Under each arm of a drone hangs a radio aerial that needs a protective sleeve. It must let radio waves through and look like a finished part of the aircraft.

Take the flat underside of the motor pod as z = 0. There the pod has a 16 mm round face with a spigot pointing down: 9 mm long, 11.8 mm across at the root and 11.6 at the tip. The sleeve fixes on that. The aerial is 8 mm across and hangs from z = −1.5 to −69.5. The floor is 161.5 mm below the face when the aircraft stands.

Someone will catch it while carrying the aircraft: allow 20 N sideways at the tip. Otherwise it sees vibration, dust and sun. 800 a year.

Metal and carbon would screen the aerial, so it has to be plain plastic. ABS rod turns cleanly, and a simple round sleeve at this volume needs no mould.

The bore is 12 mm, which slides over the spigot with room for adhesive and stays clear of the aerial. The outside is 15 mm, leaving a 1.5 mm wall. A 20 N knock at the tip acts 69.5 mm below the end of the thick head. That is 1.4 N m on a section of 196 mm³, about 7 MPa, well inside what ABS carries.

The head is 17.4 mm across for the first 10.5 mm, so it covers the pod's 16 mm face and thickens the wall round the bond. It tapers to the rod by 13.5 mm.

The sleeve is 83 mm long with a closed 4 mm end, 9.5 mm past the aerial. A slender rod needs support in the lathe, hence the small centre hole in the tip. It is a 60° hole from a 1 mm centre drill, 2 mm across at the mouth; in a 90° cone a lathe's 60° centre would bear only on its point. With the drill's pilot the hole is up to 2.8 mm deep. That would break through a 2 mm end, while the 4 mm end keeps 1.2 mm of plastic between hole and bore.

The model, in CadQuery:

```python
"""Antenna rod."""

import cadquery as cq

ROD_D, ROD_HEAD, ROD_L, ROD_NECK, ROD_BORE, ROD_FLOOR = 15, 17.4, 83, (10.5, 13.5), 12, 4
ROD_CENTRE = [(1, 0), (0.5, 0.866), (0.5, 2.5), (0, 2.8)]  # radius and depth: the 60° seat, then the drill's pilot


def turned(profile):
    """A profile of (r, z) revolved about z."""
    return cq.Workplane("XZ").polyline(profile).close().revolve(360, (0, 0, 0), (0, 1, 0))


ROD_OUTSIDE = [(ROD_D / 2 - 0.6, -ROD_L), (ROD_D / 2, 0.6 - ROD_L), (ROD_D / 2, -ROD_NECK[1]), (ROD_HEAD / 2, -ROD_NECK[0]), (ROD_HEAD / 2, -0.3), (ROD_HEAD / 2 - 0.3, 0)]

part = turned([(0, -ROD_L), *ROD_OUTSIDE, (0, 0)])
part = part.cut(cq.Workplane("XY").circle(ROD_BORE / 2).extrude(ROD_FLOOR - ROD_L))
part = part.cut(turned([(0, -ROD_L), *[(r, depth - ROD_L) for r, depth in ROD_CENTRE]]))  # the lathe's centre hole

result = part
```
